Two shafts meet end to end behind the front panel of a sputter coater, and a coupling has to join them so that the voltage knob turns the variable transformer without slip. Both are 5.96 mm thick, one of steel and one of glass-epoxy, with a 0.5 mm gap between their ends; each has a flat 10 mm long, 2.5 mm from the axis, and the two flats face the same way. The glass-epoxy shaft has no other bearing and passes a panel 28 mm from its inner end with 1.5 mm to spare all round, hand torque reaches 1 N m, and the joint must come apart for service; 200 a year.

Since the outer shaft has no bearing of its own, the coupling must hold it straight as well as turn it. A single 6 mm bore, reamed right through, lines up both shafts. At 20 mm long it takes about 10 mm of each. With 0.04 mm of play over each 10 mm, the coupling can lean on the inner shaft and the outer shaft in the coupling. Together that is 0.04/10 × (38 + 28) = 0.26 mm at the panel, far less than the 1.5 mm there.

Two M4 set screws, 5 mm either side of the middle, bear on the flats, so either shaft can be freed alone. Both are on one side, because the flats are, and the hex key reaches them from one direction.

The outside is 14 mm, which leaves a 4 mm wall and nearly six turns of M4 thread. I turn it from brass bar, which reams and taps cleanly and doesn't rust. Both ends of the bore are chamfered by 0.5 mm, so the second shaft can be pushed in by feel.

The model, in OpenSCAD:

```openscad
// Shaft coupling.

$fn = 96;

SHAFT_D = 6;
COUPLING_D = 14;
COUPLING_L = 20;
EDGE = 0.5;

module bore(d, z0, z1) {
    translate([0, 0, z0])
        cylinder(d = d, h = z1 - z0);
}

// Half section of the sleeve, chamfered at all four corners
module section() {
    ri = SHAFT_D / 2;
    ro = COUPLING_D / 2;
    h = COUPLING_L / 2;
    polygon([
        [ri + EDGE, -h], [ro - EDGE, -h],
        [ro, -h + EDGE], [ro, h - EDGE],
        [ro - EDGE, h], [ri + EDGE, h],
        [ri, h - EDGE], [ri, -h + EDGE]
    ]);
}

difference() {
    rotate_extrude() section();

    // Radial holes, through the +y wall only
    for (z = [-COUPLING_L / 4, COUPLING_L / 4])
        translate([0, 0, z])
            rotate([-90, 0, 0])
                bore(4, 0, COUPLING_D);
}
```
